A robot's side panel needs a support near each end that can be taken away, because the wheel drive goes in and out sideways through the same space. The panel's inner face is the datum, with heights from the floor. The panel has 6.5 mm holes for M5 screws at 55 and 139 up, one above the other. The base plate's top is 35.8 up, with M5 threads 22.5 and 42.5 mm inward from the panel, in line with the panel's holes. Plan for a shove of 100 N, in or out, at the upper screw. The place is dry and dusty, and a year's robots take 400.

Since it must come off, the support is screwed down: a folded angle with one leg behind the panel and a 52 mm foot on the base plate. It is laser-cut from 4.76 mm S235 and zinc plated, so its threads need no masking.

The upright leg is 30 wide, ends 12 above the upper screw and has two M5 threads of almost six turns each. The foot's holes are 6.5 for M5 screws, so the bracket can shift 0.75 each way until the panel sits true.

The shove gives 100 N x 103 mm = 10.3 N m at the foot's first screw. There 23.5 x 4.76 of metal is left, with a modulus of 89 mm³, and the stress is 116 MPa, half the yield. The fold has an inside radius of 6, and the upper corners are cut off by 4.

The model, in CadQuery:

```python
"""Side bracket. y is the height above the floor; z = 0 is the panel's inner face, and z points outward."""

import cadquery as cq

SKIN = 1.52
PLATE_T = 4.76
BEND_R = 6
WIDE = {3: 4, 4: 5, 5: 6.5, 6: 7.5}  # clearance across bends and welds
SKIRT = (366, 279, 195, 424)  # the robot's eight-sided outline from above: x and y, from the robot's middle, of the side's corner, then of the end's
HALF_W = SKIRT[0]
SIDE_SCREW_Z = (55, 139)
BASE_Z = 31
FLOOR_Z = BASE_Z + PLATE_T
BRACKET_SCREW_X = (322, 342)


def angle_bracket(width, top, foot, t):
    """An upright leaf with a foot on the base plate."""
    setback = BEND_R + t  # from the sharp outer corner of the bend to where its radius begins
    bottom = FLOOR_Z + setback
    return (
        cq.Workplane("YZ")
        .moveTo(top, 0)
        .lineTo(bottom, 0)
        .tangentArcPoint((FLOOR_Z, -setback), relative=False)
        .lineTo(FLOOR_Z, -foot)
        .lineTo(FLOOR_Z + t, -foot)
        .lineTo(FLOOR_Z + t, -setback)
        .tangentArcPoint((bottom, -t), relative=False)
        .lineTo(top, -t)
        .close()
        .extrude(width / 2, both=True)
        .faces(">Y")
        .edges("|Z")
        .chamfer(4)
    )


ON_FLOOR = cq.Workplane("XZ", origin=(0, FLOOR_Z, 0))  # under the bracket's foot

result = (
    angle_bracket(30, SIDE_SCREW_Z[1] + 12, 52, PLATE_T)
    .copyWorkplane(cq.Workplane("XY"))
    .pushPoints([(0, z) for z in SIDE_SCREW_Z])
    .hole(5)
    .copyWorkplane(ON_FLOOR)
    .pushPoints([(0, -(HALF_W - SKIN - x)) for x in BRACKET_SCREW_X])
    .hole(WIDE[5])
)
```
